We need the glowing line on the left flank of a robot's chest. The chest shell is 2.5 mm thick and has a bent slot, 5.5 mm wide. Seen from the side, by distance ahead of the robot's vertical axis and height from the floor, its middle runs through (66, 1270), (40, 1230), (46, 1196) and (68, 1182). One LED module, 8 x 4 mm, must light the whole line; it sits at the second of these points, 104 mm from the midplane, where the shell's surface is at about 130 mm. A Ø9 screw post of the shell stands beside the slot, 37 ahead and 1,205 high. 20 are needed each year.

A single LED behind a thin strip would show as a bright spot. I therefore make the light a deep body of blue resin, roughly 27 mm thick at the LED, so the light spreads along the line before it reaches the surface. Resin printing gives the translucent material and the curved front in one piece.

The back is flat, 104 mm from the midplane, and the LED module is glued straight onto it.

The visible line is 5 mm wide, with 0.25 mm of gap to each side, and stands 0.5 mm proud of the shell. Behind the wall the body is 2.5 mm wider all round. This flange is bonded to the shell from inside and stops the light from being pulled out.

The screw post would cut into the flange, so I notch it there with 0.25 mm of clearance.

The model, in build123d:

```python
"""Left flank light, where it sits in the standing robot: the robot faces -y, +x is its left, and the floor is z = 0."""

import math
from bisect import bisect
from functools import cache
from itertools import accumulate
from types import SimpleNamespace as Sizes
from build123d import *

X, Y, Z = Vector(1, 0, 0), Vector(0, 1, 0), Vector(0, 0, 1)
CAP_AT = 1
SPLINE_PILOT = 1.5
CARRIER_T = 1.7
BRAKE_H = 8.5
BOARD_GAP = 2.5


def module_sizes(**given):
    m = Sizes(**given)
    m.bearing_end = m.flange_t + m.bearing[2]
    m.tie_at = CAP_AT + m.tie
    m.case_at = m.spline_at + SPLINE_PILOT
    m.spline_end = m.spline_at + m.spline_w
    m.spline_spots = circle_of(m.spline_pcd, [(k + 0.5) * 360 / m.spline_bolts for k in range(m.spline_bolts)])
    m.pocket_at = m.spline_end + CARRIER_T
    m.stack_at = m.spline_end + m.overhang + 2
    m.stack_end = m.stack_at + m.stack
    m.wall_at = m.stack_end + m.overhang + 0.5
    m.tail_at = m.wall_at + 1
    m.brake_at = m.tail_at + m.tail[3]
    m.cover_at = m.brake_at + BRAKE_H
    m.board_at = m.cover_at + BOARD_GAP
    m.leads_d = m.brake_d + m.phases + 0.6
    m.socket_at = m.brake_at + 3
    m.nose_at = m.bearing_end - 1 - m.nose[3]
    return m


def circle_of(diameter, angles):
    return [(diameter / 2 * math.cos(math.radians(a)), diameter / 2 * math.sin(math.radians(a))) for a in angles]


LARGE = module_sizes(  # the waist's drive, which carries the torso; only its length counts here, for the height of the screw posts
    name="Large", od=100, length=84, dome=6, cover_d=76, pcd=90, bolt=5, dowel=(4, 10), tie=4, tie_pcd=92.5, tie_length=35,
    flange_d=65, flange_t=9, pilot_d=40, out_pcd=57, seal=(65, 75, 6), bearing=(50, 80, 13), rollers=65,
    frame=25, teeth_d=63.5, spline_d=85, spline_pcd=75, spline_bolts=12, spline_length=16, spline_at=30.5, spline_w=7,
    boss_d=56, boss_t=4, cup_pcd=41, cup_bolt=4, cup_length=12, input_seal=(25, 32, 4),
    stator_d=70, gap_d=51, rotor_bore=40, stack=18, overhang=3, rim=2, phases=4, feed=2.2,
    nose=("6804", 20, 32, 7), tail=("6804", 20, 32, 7), washer=(31.6, 26.4, 0.4, 1.6), hub_d=22, bore=16, tube=(15, 0.5),
    brake_d=56, board_d=70, board_pcd=49, board_bolt=2.5, board_length=16,
    motor_nm=1.25, brake_nm=1, rated=47, peak=110, grams=dict(outer=157, inner=113, spline=125, cup=70, wave=110, stator=255, rotor=95, brake=110, disc=9, hub=6, washer=0.75))
WAIST_Z = 1045  # output face of the waist module, on the pelvis plate
SHOULDER_Y = 5
PLATE_T = 8
TORSO_HALF = 76
CHEST_FIX = ((-42, 68), (-42, 122))
TORSO_Z = WAIST_Z + LARGE.length + PLATE_T
WALL = 2.5
BOND = 0.2  # glue line between two layers
FIT, FLANGE = 0.25, 2.5  # an inlay's gap all round in its slot, and the flange by which it is bonded
FAR = 400
POST_D = 9


class Skin:
    def __init__(self, *rows, facets=False, relief=None, step=24, points=8, ruled=False, dome=False, focus=0):
        self.rows, self.facets, self.relief, self.step, self.points, self.ruled, self.dome, self.focus = rows, facets, relief, step, points, ruled, dome, focus


def symmetric(*rows):
    return [(z, -half, half, *rest) for z, half, *rest in rows]


def even_rows(rows, step):
    """Rows at even steps, on curves that pass through the given ones and never overshoot them."""
    runs = [math.hypot(b[0] - a[0], sum(abs(v - u) for u, v in zip(a[1:5], b[1:5])) / 4) for a, b in zip(rows, rows[1:])]
    rates = [[(v - u) / h for u, v in zip(a, b)] for a, b, h in zip(rows, rows[1:], runs)]
    slopes = [rates[0], *([2 * p * q / (p + q) if p * q > 0 else 0 for p, q in zip(a, b)] for a, b in zip(rates, rates[1:])), rates[-1]]
    starts, count, out = [0, *accumulate(runs)], max(round(sum(runs) / step), 3), []
    for i in range(count + 1):
        k = min(bisect(starts, i * starts[-1] / count) - 1, len(runs) - 1)
        t, h = (i * starts[-1] / count - starts[k]) / runs[k], runs[k]
        out.append([(1 + 2 * t) * (1 - t) ** 2 * a + t * (1 - t) ** 2 * h * p + t * t * (3 - 2 * t) * b + t * t * (t - 1) * h * q
                    for a, b, p, q in zip(rows[k], rows[k + 1], slopes[k], slopes[k + 1])])
    return out


def inset_rows(skin, inset):
    """The rows of the surface that lies inset under the skin; it runs a little past the skin's open ends."""
    rows = skin.rows if skin.ruled else even_rows(skin.rows, skin.step)
    out, last = [], len(rows) - 1
    for k, row in enumerate(rows):
        below, above = rows[max(k - 1, 0)], rows[min(k + 1, last)]
        flares = [s * (above[i] - below[i]) / (above[0] - below[0]) for i, s in zip(range(1, 5), (-1, 1, -1, 1))]
        rise = inset * math.sin(math.atan(sum(flares) / 4))
        if k == 0 or k == last and not skin.dome:
            rise = inset * (0.2 if k else -0.2)
        edges = [row[i] + s * (flare * rise - inset * math.hypot(1, flare)) for i, s, flare in zip(range(1, 5), (-1, 1, -1, 1), flares)]
        out.append((row[0] + rise, *edges, *(v - 0.58 * inset * skin.facets for v in row[5:])))
    return out


def oval_point(skin, row, angle):
    z, x0, x1, y0, y1, front_power, back_power = row
    across, ahead = math.sin(angle), math.cos(angle)
    power = front_power if ahead > 0 else back_power
    reach = (abs(across) ** power + abs(ahead) ** power) ** (-1 / power)
    x, y = (x0 + x1 + (x1 - x0) * reach * across) / 2, (y0 + y1 - (y1 - y0) * reach * ahead) / 2
    return Vector(*(skin.relief(x, y, z) if skin.relief else (x, y)), z)


def oval_section(skin, row):
    count = 4 * skin.points
    angles = [math.pi * (2 * k / count - 1) for k in range(count)]
    spots = [oval_point(skin, row, a - skin.focus * math.sin(a) + 0.1 * (not skin.focus)) for a in angles]
    return Wire([Edge.make_spline(spots, periodic=True, parameters=list(range(count + 1)))])


def facet_section(row, inset):
    z, x0, x1, y0, y1, a, b = row
    r, back = 9 - inset, 0.9 * min(a, b)
    points = [(x0 + a, y0), (x1 - a, y0), (x1, y0 + b), (x1, y1 - back), (x1 - back, y1), (x0 + back, y1), (x0, y1 - back), (x0, y0 + b)]
    sharp = Face(Wire.make_polygon([(x, y, z) for x, y in points]))
    return sharp.fillet_2d(r, sharp.vertices()).outer_wire()


@cache
def body(skin, inset=0):
    rows = inset_rows(skin, inset)
    return Solid.make_loft([facet_section(row, inset) if skin.facets else oval_section(skin, row) for row in rows], skin.ruled)


def flat_outline(points, radius=0):
    face = Face(Wire.make_polygon([(u, v, 0) for u, v in points]))
    return face.fillet_2d(radius, face.vertices()) if radius else face


def from_side(points, x0=-FAR, x1=FAR, radius=0):
    """The prism along x through an outline of (y, z)."""
    return Solid.extrude(Plane((x0, 0, 0), Y, X) * flat_outline(points, radius), X * (x1 - x0))


def peg(diameter, at, out, length=FAR / 2):
    return Solid.make_cylinder(diameter / 2, length, Plane(at, z_dir=out))


def stroke(path, width):
    """The outline of a line of that width."""
    spots = [Vector(*p) for p in path]
    ways = [(b - a).normalized() for a, b in zip(spots, spots[1:])]
    mitres = [(a + b).cross(Z) * (width / 2 / (1 + a.dot(b))) for a, b in zip(ways[:1] + ways, ways + ways[-1:])]
    return [tuple(p + m)[:2] for p, m in zip(spots, mitres)] + [tuple(p - m)[:2] for p, m in zip(spots[::-1], mitres[::-1])]


def widened(outline, by):
    """An outline, pushed out all round."""
    spots = [Vector(*p) for p in outline]
    ways = [(b - a).normalized() for a, b in zip(spots, spots[1:] + spots[:1])]
    by *= math.copysign(1, sum(a.cross(b).Z for a, b in zip(spots, spots[1:] + spots[:1])))
    return [tuple(p + (a + b).cross(Z) * (by / (1 + a.dot(b))))[:2] for p, a, b in zip(spots, ways[-1:] + ways, ways)]


def remove(*solids):
    add(list(solids), mode=Mode.SUBTRACT)


def clipped(solid, skin, inset):
    return (solid & body(skin, inset)).solids()[0]


def inlay(skin, inset, prism, wall=WALL, inner=None):
    """A light with a flat back, or a dark panel that ends at inner. It goes into its slot from inside, and its flange is bonded behind the wall; prism gives its outline, grown by so much."""
    with BuildPart() as piece:
        add(clipped(prism(0), skin, inset))
        add(clipped(prism(FLANGE), skin, wall + BOND))
        if inner:
            remove(body(skin, inner))
    return piece.part


def bust(x, y, z):
    return x, y - (y < 0) * min(-y / 60, 1) ** 2 * 19 * math.exp(-((abs(x) - 56) / 52) ** 2 - ((z - 1208) / (46 if z < 1208 else 62)) ** 2) * (1 + math.exp(-abs(x) * 224 / 52 ** 2))


TORSO = Skin(*symmetric((1066, 124, -93, 104, 2.6, 2.9), (1105, 125, -94, 104, 2.6, 2.9), (1140, 128, -96, 107, 2.8, 3), (1200, 133, -100, 110, 3, 2.9), (1260, 136, -99, 112, 3, 2.9),
                        (1320, 139, -88, 112, 3.2, 3), (1360, 139, -70, 101, 3.6, 3.3), (1386, 132, -51, 84, 3.4, 3.4), (1401, 104, -37, 68, 2.8, 2.8), (1408, 50, -22, 48, 2.4, 2.4)),
             relief=bust, step=20, points=10, dome=True)
FLANK_LIGHT, FLANK_BACK = [(-66, 1270), (-40, 1230), (-46, 1196), (-68, 1182)], 104
LIGHT_W = 5


def side_spots(spots, s=1):
    return [Vector(s * TORSO_HALF, SHOULDER_Y + y, TORSO_Z + z) for y, z in spots]


def flank_light(grow):
    return from_side(widened(stroke(FLANK_LIGHT, LIGHT_W), grow), FLANK_BACK)


@cache
def make_left_flank_light():
    with BuildPart() as light:
        add(inlay(TORSO, -0.5, flank_light))
        remove(*[peg(POST_D + 2 * FIT, at, X) for at in side_spots(CHEST_FIX)])
    return light.part


result = make_left_flank_light()
```
